A small display looks out through a 38 x 27 mm opening in the lid of an outdoor case that stands in rain and salt spray. Over the opening lie a soft 1 mm gasket, a clear pane 58 x 45 x 1.5 mm and a second gasket, both gaskets with the same opening as the lid. The bezel goes on top and must squeeze each gasket by a fifth all the way round.

Four M3 bolts, 44 x 33 mm apart about the same centre, pull it down through sealing washers 7.5 mm across. The display's glass is 34.5 x 23 mm, and its picture should stay in view. Twenty are needed each year.

The leak risk is midway between bolts, where a thin frame bows up and the gasket relaxes. Stiffness goes with the cube of thickness, so I use 3 mm aluminium; at 1.5 mm it would bow eight times as much. A plastic frame of this height would be far softer and would creep.

It is laser-cut from 5052 sheet, tumbled to take off the edges and powder coated against salt. The outline follows the pane at 58 x 45 mm, with 2 mm corners. The window is 36 x 22 mm, smaller than the gaskets' 38 x 27 opening, so metal backs the rubber right to its inner edge. It also hides the long edges of the glass. The bolt holes are 3.4 mm, and each sealing washer sits wholly on flat metal, clear of both window and rim.

The part in CadQuery (millimetres):

```python
"""Display bezel."""

import cadquery as cq

BEZEL = (58, 45)
DISPLAY_WINDOW = (36, 22)
DISPLAY_HOLES = (44, 33)
BEZEL_T = 3  # of metal, so that it presses the gaskets between its bolts too

corner = 2
hole_d = 3.4

plate = cq.Workplane("XY").rect(*BEZEL).extrude(BEZEL_T).edges("|Z").fillet(corner)
window = cq.Workplane("XY").rect(*DISPLAY_WINDOW).extrude(BEZEL_T).edges("|Z").fillet(2)
holes = (
    cq.Workplane("XY")
    .rarray(*DISPLAY_HOLES, 2, 2)
    .circle(hole_d / 2)
    .extrude(BEZEL_T)
)

result = plate.cut(window).cut(holes)
```
